The thin plastic front shell of a delivery robot is screwed on at the top only, and this part locates its lower left edge on the deck. The deck is a 3 mm plate with a 6.6 mm hole 105 mm left of the robot's centre plane; the shell's inner face stands about 35 mm ahead of that hole, bowed in plan to a radius of about 717 mm about the centre plane and leaning forward by some 4 degrees as it rises. To take the shell off, a mechanic first removes the frame that lies over its top fixings, then lifts it 7 mm and pulls it forward, without tools down here; a knee may push the shell with 100 N, it gets wet, and 100 a year are needed.

No tool down here means a peg in the deck's hole. It is 6 mm across in 6.6, and 5 mm long, so the 7 mm lift frees it. A tapered tip finds the hole. The play is only 0.3 mm to each side, and a formed shell spreads by more, so the foot is glued on with its peg in a jig that is drilled like the deck.

The other end must match a face that bows and leans. Printed in PA12 it can follow that face to about 0.3 mm, and at 100 a year a mould wouldn't pay. In the jig the glue has to take up those 0.3 mm and the shell's own spread of some 0.5 mm, together 0.8 mm either way, and the 0.1 mm drawn for it is too little. The pad must be moved back by 0.9 mm to leave 1 mm, and the glue must be a paste that fills gaps of 2 mm. Bonding also keeps screw heads off the visible front.

The pad is 44 mm wide and 40 high, or 1,760 mm², so a 100 N push is only 0.06 MPa on the glue. The deck holds the peg 21.5 mm below the pad's middle, which adds at most 2,150 / 11,700 = 0.18 MPa at the pad's edge, still little. In the peg it is 100 / 28.3 = 3.5 MPa of shear, and with a lever of half the deck's thickness 150 / 21.2 = 7.1 MPa of bending, where PA12 bears about 45.

Behind the pad the foot is hollow: a 4 mm floor, a 2.9 mm pad and two 3 mm side walls, cut off on a slope so that they act as gussets from pad to floor. It is left as printed, since nobody sees it.

CAD program (CadQuery, mm):

```python
"""Left shell foot. Bonded inside the front shell; its peg stands in the deck.

The front is -y and the robot's left is +x. The origin lies on the floor in the centre plane, 264 behind the peg and 230 below the deck's top.
"""

import math
import cadquery as cq

WALL = 3  # shells and covers
SKIN_ROWS = [(190, 209, -305, 316), (340, 232, -316, 316), (490, 240, -318, 313), (640, 234, -311, 302)]
FRONT_R, CORNER_R, REAR_CORNER_R, SIDE_BOW = 720, 45, 14, 3
SHELL_FOOT = (105, -264)  # bonded feet on the deck
PEG = (6, 5)
SHEET = 3
TRAY_Z = (67, 227)
DECK_Z = TRAY_Z[1] + SHEET
FAR = 700


def block(x, y, z):
    """A box between the limits x, y and z."""
    size = [abs(b - a) for a, b in (x, y, z)]
    return cq.Workplane("XY", origin=(min(x), min(y), min(z))).box(*size, centered=False)


def plan(z, half, front, rear, inset):
    half, front, rear, bow = half - inset, front + inset, rear - inset, FRONT_R - inset
    edge = half - SIDE_BOW
    corner = front + bow - math.sqrt(bow**2 - edge**2)
    wire = (
        cq.Workplane("XY", origin=(0, 0, z))
        .moveTo(-edge, corner)
        .threePointArc((0, front), (edge, corner))
        .threePointArc((half, 0), (edge, rear))
        .lineTo(-edge, rear)
        .threePointArc((-half, 0), (-edge, corner))
        .close()
        .val()
    )
    face = cq.Face.makeFromWires(wire)
    face = face.fillet2D(CORNER_R - inset, [v for v in face.Vertices() if v.Y < 0])
    face = face.fillet2D(REAR_CORNER_R - inset, [v for v in face.Vertices() if v.Y > 0])
    return face.outerWire()


def skin(inset=0):
    """The white body, or what lies inset below its surface."""
    return cq.Workplane(obj=cq.Solid.makeLoft([plan(*row, inset) for row in SKIN_ROWS]))


def peg(x, y):
    d, long = PEG
    return (
        cq.Workplane("XZ", origin=(x, y, DECK_Z - long))
        .polyline([(0, 0), (d / 2 - 1, 0), (d / 2, 1.5), (d / 2, long + 1), (0, long + 1)])
        .close()
        .revolve(360, (0, 0), (0, 1))
    )


x, y = SHELL_FOOT
foot = block((x - 22, x + 22), (-330, y + 9), (DECK_Z, DECK_Z + 40)).intersect(skin(WALL + 0.1))
pocket = block((x - 19, x + 19), (-330, y + 20), (DECK_Z + 4, DECK_Z + 50)).intersect(skin(2 * WALL))
slope = (
    cq.Workplane("YZ")
    .polyline([(y + 10, DECK_Z + 4), (y + 10, DECK_Z + 45), (y - 35, DECK_Z + 45)])
    .close()
    .extrude(FAR)
)

result = foot.cut(pocket).cut(slope).union(peg(x, y))
```
